- One of two roll-control flaps, side by side on each wing of a drone.
- Datum: the hinge axis, from the inner end of a hinge tube that is 6 across and 328 long. The tube is bonded in and carries the flap.
- Wing surface to continue: 28.5 thick at the hinge and 88 from there to the trailing edge at the inner end, 27 and 83 at the outer.
- Bay: its front wall lies 15 to 16 ahead of the axis. Its inner end is at -1.8, and a hinge lug stands at 329.
- A control horn is glued underneath, 110 along the hinge.
- Travel: 20 degrees each way.
- Loads at 50 m/s: 35 N of air force and 1 N m at the horn.
- Flown in rain and to 4,000 m. The inner end is the lower one.
- 80 a year.

The flap should be light, closed and stiff in twist. A hollow body does that in one piece, and rotational moulding makes it without a core or a seam to glue, in a mould that 80 pieces a year can justify. The material is PA6 with a 1.6 mm wall.

The nose is round about the hinge, with a radius of 14.3 falling to 13.5, so the gap to the bay stays 1.5 mm through the whole travel. Flat flanks run from there to a trailing edge of 2.5 mm radius, which moulds fully.

The shell is 326 long and ends 1 mm short of the tube at each end. The sawn tube thus sets the end play, and moulding shrinkage does not. Holes of 6.1 take the tube. Two 6 mm holes in the lower end wall let the pressure follow altitude and drain the flap. Both lie 15 behind the axis, one 7.5 below it and one 7.5 above. The lower one drains while the upper one lets air in, and the same flap fits both wings, as the right one carries it upside down. A single 3 mm hole level with the axis and 55 behind it would air the flap as well, but its lower edge would be 3.6 mm above the inside of the lower flank, and about 16 ml of water would stay in. Nor is 3 mm enough lower down: surface tension can hold nearly 10 mm of water behind such a hole, but only 5 mm behind one of 6 mm, which is less than that hole's own height. At rest, up to those 5 mm can still stand above its lower edge, until vibration shakes them out.

The part in CadQuery (millimetres):

```python
"""Inner aileron."""

import math
import cadquery as cq

FIT = 0.1  # the tube's hole is so much larger in diameter, for the glue
HOLLOW_WALL = 1.6
ROOT_CHORD, TIP_CHORD = 505, 298
WING_THICK = 0.14  # NACA 3414
EDGE_R = 2.2
TIP_JOINT = 3298
HINGE_SHARE, AILERON_SPLIT, AILERON_LENGTH = 0.75, 2765, 328
SURFACE_GAP = 2
SURFACE_EDGE_R = 2.5
HINGE_TUBE_D, SHELL_SHORT = 6, 1  # a sawn tube sets a surface's end play and guides its pin; the moulded shell ends short of it
SURFACE_VENT_D, SURFACE_VENT_X, SURFACE_VENT_Z = 6, -15, 7.5  # two holes in its lower end wall, below and above the axis, drain and air this flap either way up
HOLE_DEPTH = 6


def foil_half(chord, share):
    """Half the thickness of a NACA four-digit section with a blunt edge."""
    half = 5 * WING_THICK * (0.2969 * math.sqrt(share) - 0.126 * share - 0.3516 * share ** 2 + 0.2843 * share ** 3 - 0.1036 * share ** 4)
    return chord * half + EDGE_R * share


def aileron_shape(y):
    """Nose radius and chord behind the hinge, at y along the hinge from the split."""
    chord = ROOT_CHORD + (TIP_CHORD - ROOT_CHORD) * (AILERON_SPLIT + y) / TIP_JOINT
    share = HINGE_SHARE * chord / (chord - EDGE_R)
    return foil_half(chord, share), (1 - HINGE_SHARE) * chord


def surface_section(y, nose, length, inset):
    slope = math.asin((nose - SURFACE_EDGE_R) / (length - SURFACE_EDGE_R))
    s, c = math.sin(slope), math.cos(slope)
    r, e, back = nose - inset, SURFACE_EDGE_R - inset, SURFACE_EDGE_R - length
    return (
        cq.Workplane("XZ", origin=(0, y, 0))
        .moveTo(-r * s, r * c)
        .threePointArc((r, 0), (-r * s, -r * c))
        .lineTo(back - e * s, -e * c)
        .threePointArc((back - e, 0), (back - e * s, e * c))
        .close()
        .val()
    )


def surface_body(start, length, inset=0.0):
    ends = (SHELL_SHORT + inset, length - SHELL_SHORT - inset)
    sections = [surface_section(y, *aileron_shape(start + y), inset) for y in ends]
    return cq.Workplane(obj=cq.Solid.makeLoft(sections, True))


start = -SURFACE_GAP - AILERON_LENGTH
length = AILERON_LENGTH

lower_end = cq.Workplane("XZ", origin=(0, SHELL_SHORT, 0))
upper_end = cq.Workplane("XZ", origin=(0, length - SHELL_SHORT, 0))

vents = (
    lower_end.pushPoints([(SURFACE_VENT_X, -SURFACE_VENT_Z), (SURFACE_VENT_X, SURFACE_VENT_Z)])
    .circle(SURFACE_VENT_D / 2)
    .extrude(-HOLE_DEPTH)
)

result = (
    surface_body(start, length)
    .cut(surface_body(start, length, HOLLOW_WALL))
    .cut(lower_end.circle((HINGE_TUBE_D + FIT) / 2).extrude(-HOLE_DEPTH))
    .cut(upper_end.circle((HINGE_TUBE_D + FIT) / 2).extrude(HOLE_DEPTH))
    .cut(vents)
)
```
